We need a guide that takes a robot joint's wires along its axis, turns with the output and carries the output's encoder ring. Measure from the outer face of the output flange, positive into the joint.

- Flange: 7 thick, bore 16, three M3 threads on a 25 circle at 0, 130 and 230°.
- Rotor shaft: bore 16. From 136.7 to 146.7 it holds a PTFE-lined bush of 15 bore. It spins at up to 2,400 rpm; the output makes 20.
- Encoder ring: bore 14, from 150.9 to 157.6. Its M3 set screw, at 0°, must bear on a flat 6.5 from the axis.
- In front of the flange there is a recess 122 across and 13 deep.

Ready-made leads are drawn through; the largest plug measures 9.7 over its corners. The wires twist as the joint turns and mustn't chafe. Quantity: 160 a year.

The plug sets the inside and the bush the outside. A bore of 11 passes 9.7 with room to pull; 14.9 outside runs in the bush with 0.1 of play. That leaves a wall of 1.95, and 1.0 under the encoder's flat.

I turn it from 6061 bar between chuck and centre, since it is 160.6 long and slender. Hard anodising gives the bush a wear-resistant surface at 1.9 m/s (π × 0.015 × 40).

A 32 × 3 flange seats on the output, and a 15.96 pilot centres it in the bore of 16. The three holes follow the unequal steps, so the tube fits one way only. They don't hold the encoder's zero: the 3.4 holes leave 0.2 round each M3 screw, which lets the tube turn 0.9° either way (0.2 / 12.5 = 0.016 rad). The zero must therefore be set again whenever these screws have been loosened. A shoulder at 150.9 sets the ring's height, and the flat takes its screw. Both mouths of the bore are rounded to 0.8, because the wires bend over them.

The part in build123d (millimetres):

```python
"""Large cable tube. Turns with the output, shields the harness from the rotor and carries the output's encoder ring. Both mouths are rounded."""

import math
from dataclasses import dataclass
from build123d import *

CLEAR = {3: 3.4, 4: 4.5, 5: 5.5, 6: 6.6, 8: 9, 12: 13.5}
SLIP = 0.04  # play of a pilot, off the shaft
LEAD_IN = 0.5


@dataclass(frozen=True)
class Board:
    """A joint's servo drive, with the motor's plug on three leads that are soldered into it"""

    name: str
    d: float
    amps: int  # peak, in a phase
    plug: str
    leads_y: float
    plug_pitch: float
    lead_hole: float
    plug_size: tuple  # both halves, mated
    lead: float
    release: bool  # its brake can be lifted from the stand's buttons


DRIVER_BOARD = Board("Driver board", d=100, amps=30, plug="MR60", leads_y=43, plug_pitch=6.6, lead_hole=2.4, plug_size=(22, 24, 8.4), lead=2.8, release=True)


@dataclass(frozen=True)
class Size:
    """One size of joint. z runs along its axis from the parting line at the output to the cap; the stub points along +x."""

    name: str
    d: float  # housing and stub
    wall: float
    stub_z: float
    stub_x: float  # to the parting line of the next link
    seam_z: float  # middle of the slanted seam under the cap
    top: float
    socket: float  # bore of the stub
    spigot: float  # how far a spigot enters it
    screw: int  # thread of the radial screws and of those through the reducer's flange
    radial_l: int
    dowel: tuple  # diameter, length
    plate: float  # output flange
    frame: int  # strain wave unit
    ratio: int
    flange_d: float
    flange_t: float
    flange_pcd: float
    flange_screw_l: int
    body_d: float
    body_l: float
    out_l: float
    out_d: float
    out_pcd: float
    out_screws: tuple  # count, thread, length
    out_dowel: tuple  # diameter and length of two diamond pins between these, where friction alone won't hold the brake's torque
    shaft_d: float
    bore: float
    in_d: float
    in_pcd: float
    in_screw: tuple  # thread, length
    stator_d: float  # frameless motor
    stack: float
    winding: float
    gap_d: float
    rotor_bore: float
    can_wall: float
    brake_l: float
    pillars: tuple  # under and over the board
    board: Board
    notch: tuple  # in the can, for the motor's plug: width, and where it begins
    guard_z: tuple  # tapped holes for a guard, on both sides of the barrel

    r = property(lambda j: j.d / 2)
    seat = property(lambda j: j.plate + j.out_l)
    ledge = property(lambda j: j.seat + CAN_FLANGE)
    ledge_end = property(lambda j: j.ledge + 2.4 * j.screw)
    can_d = property(lambda j: j.body_d + 2 * j.can_wall)
    input_end = property(lambda j: j.seat + j.body_l + INPUT_L)
    stack_z = property(lambda j: j.input_end + MAGNET_OVER)
    hub_end = property(lambda j: j.input_end + j.in_screw[1] - 5)
    leads_z = property(lambda j: j.stack_z + j.stack + j.winding)
    bearing_z = property(lambda j: max(j.hub_end + j.in_screw[0] + 1, j.leads_z + 2))
    can_end = property(lambda j: j.bearing_z + REAR_BEARING_W + WAVE_ROOM + CAN_LIP)
    board_z = property(lambda j: j.can_end + BRAKE_EAR + j.pillars[0])
    post_z = property(lambda j: j.board_top + j.pillars[1])
    can_r = property(lambda j: j.stator_d / 2 + 2.5)
    shaft_end = property(lambda j: j.board_z - RING_GAP)
    board_top = property(lambda j: j.board_z + BOARD_T)
    ring_z = property(lambda j: j.board_top + RING_GAP)
    tube_end = property(lambda j: j.ring_z + RING_T + RING_HUB)


LARGE = Size("Large", d=150, wall=5, stub_z=88, stub_x=88, seam_z=148, top=186, socket=138, spigot=13, screw=5, radial_l=12, dowel=(6, 12), plate=7,
             frame=32, ratio=120, flange_d=142, flange_t=11, flange_pcd=132, flange_screw_l=25, body_d=115, body_l=32.5, out_l=25, out_d=97, out_pcd=84,
             out_screws=(12, 5, 16), out_dowel=(8, 20), shaft_d=44, bore=36, in_d=54, in_pcd=45, in_screw=(4, 35),
             stator_d=100, stack=25, winding=6, gap_d=75, rotor_bore=62, can_wall=3, brake_l=24, pillars=(30, 30), board=DRIVER_BOARD, notch=(26, 35), guard_z=())
INPUT_L = 7
CAN_FLANGE = 4
MAGNET_OVER = 2
REAR_BEARING_W = 7
WAVE_ROOM, CAN_LIP = 1.5, 1  # its outer ring floats in the can, against a wave washer
STEADY_BORE = 15
CABLE_TUBE_D, CABLE_WAY, MOUTH_R, TUBE_PILOT, RING_SEAT, RING_FLAT = STEADY_BORE - 0.1, 11, 0.8, 16, 14, 6.5
TUBE_FLANGE_D, TUBE_FLANGE_T, TUBE_PCD, TUBE_SCREWS = 32, 3, 25, (0, 130, 230)  # unequal steps: the tube fits one way only
BRAKE_EAR = 2
RING_T = 2
RING_HUB = 4.7
RING_GAP = 1.3
BOARD_T = 1.6


def polar(r, angle):
    return r * math.cos(math.radians(angle)), r * math.sin(math.radians(angle))


def tube_screws(z):
    return [Pos(*polar(TUBE_PCD / 2, angle), z) for angle in TUBE_SCREWS]


def flat_cut(r, z):
    """Cuts a flat toward +x, from z to the end of a shaft."""
    with Locations((r, 0, z)):
        Box(r, 2 * r, 10 * r, align=(Align.MIN, Align.CENTER, Align.MIN), mode=Mode.SUBTRACT)


def section(points, plane=Plane.XZ):
    """A closed outline. A third number is the radius of the arc that leads to that point, positive for clockwise."""
    with BuildSketch(plane) as sketch:
        with BuildLine():
            for a, b in zip(points, points[1:] + points[:1]):
                RadiusArc(a[:2], b[:2], b[2]) if len(b) > 2 else Line(a[:2], b[:2])
        make_face()
    return sketch.sketch


def cable_tube_profile(j):
    way, pilot, r, seat, rim = CABLE_WAY / 2, (TUBE_PILOT - SLIP) / 2, CABLE_TUBE_D / 2, (RING_SEAT - SLIP) / 2, TUBE_FLANGE_D / 2
    return [(way + MOUTH_R, -TUBE_FLANGE_T, -MOUTH_R), (rim, -TUBE_FLANGE_T), (rim, 0), (pilot, 0), (pilot, j.plate - LEAD_IN), (r, j.plate), (r, j.ring_z - 0.2), (r - 0.2, j.ring_z),
            (seat, j.ring_z), (seat, j.tube_end - 0.3), (seat - 0.3, j.tube_end), (way + MOUTH_R, j.tube_end), (way, j.tube_end - MOUTH_R, -MOUTH_R),
            (way, MOUTH_R - TUBE_FLANGE_T)]


j = LARGE

with BuildPart() as tube:
    revolve(section(cable_tube_profile(j)))
    with Locations(*tube_screws(0)):
        Hole(CLEAR[3] / 2, TUBE_FLANGE_T + 1)
    flat_cut(RING_FLAT, j.ring_z)

result = tube.part
```
